Three wires leave a servo's case side by side, each 1.2 mm in diameter, at 1.25 mm pitch. They need a seal against dust, a grip against tugs and protection from sharp bends.

Zero is the outer face of the end wall, which is about 1.1 mm thick. The opening in it is 5.6 mm wide and 2.4 high, centred on the wires, and is split: the case closes on your part from above and below. Inside, there is a pocket 8.6 mm wide, its floor 1.9 below the wires' centres, with 4.6 mm free behind the wall. Outside, stay within 7 mm of the wall.

Grease and road dust reach it. The wires are threaded through before they are soldered. We need 50,000 a year.

One soft piece can seal, grip and guide if the closing case does the squeezing. Nitrile rubber stands the grease. It is pressed in a mould, with a sliding core for the wires' slot.

The neck is 5.6 × 2.7 mm in an opening 2.4 high. The slot is 1.1 mm high, for wires of 1.2. Of the neck's 1.6 mm of rubber above and below the wires, 1.2 mm has room in the closed case, so it is squeezed by a quarter onto the lead.

Behind the wall a flange of 8.4 × 3.8 mm, 2.0 thick, overlaps the opening by 1.4 mm at each side and 0.7 above and below. A tug pulls it against the wall.

Outside, a boot 6.8 mm long tapers from 7.8 × 4.0 to 7.0 × 3.4 mm, so the wires bend over rubber and not over the edge of the case.

CAD program (CadQuery, mm):

```python
"""Grommet."""

import cadquery as cq

EDGE_R = 0.3
WIRE_PITCH = 1.25
NECK_L, NECK_W, NECK_H = 1.15, 5.6, 2.7
FLANGE_W, FLANGE_H, FLANGE_T = 8.4, 3.8, 2.0  # proud of the notch all round
SLOT_H = 1.1
BOOT_W, BOOT_H, BOOT_L, BOOT_TIP_W, BOOT_TIP_H, BOOT_R = 7.8, 4.0, 6.8, 7.0, 3.4, 0.5


def rounded_rect(width, height, radius):
    return cq.Sketch().rect(width, height).vertices().fillet(radius)


def make_grommet():
    """Along x from the outer face of the end wall."""
    boot = (
        cq.Workplane("YZ")
        .placeSketch(
            rounded_rect(BOOT_W, BOOT_H, BOOT_R),
            rounded_rect(BOOT_TIP_W, BOOT_TIP_H, BOOT_R).moved(cq.Location((0, 0, BOOT_L))),
        )
        .loft()
    )
    neck = (
        cq.Workplane("YZ")
        .placeSketch(rounded_rect(NECK_W, NECK_H, EDGE_R))
        .extrude(-NECK_L)
    )
    flange = (
        cq.Workplane("YZ", origin=(-NECK_L, 0, 0))
        .placeSketch(rounded_rect(FLANGE_W, FLANGE_H, EDGE_R))
        .extrude(-FLANGE_T)
    )
    slot = (
        cq.Workplane("YZ")
        .slot2D(2 * WIRE_PITCH + SLOT_H, SLOT_H)
        .extrude(BOOT_L, both=True)
    )
    return boot.union(neck).union(flange).cut(slot)


result = make_grommet()
```
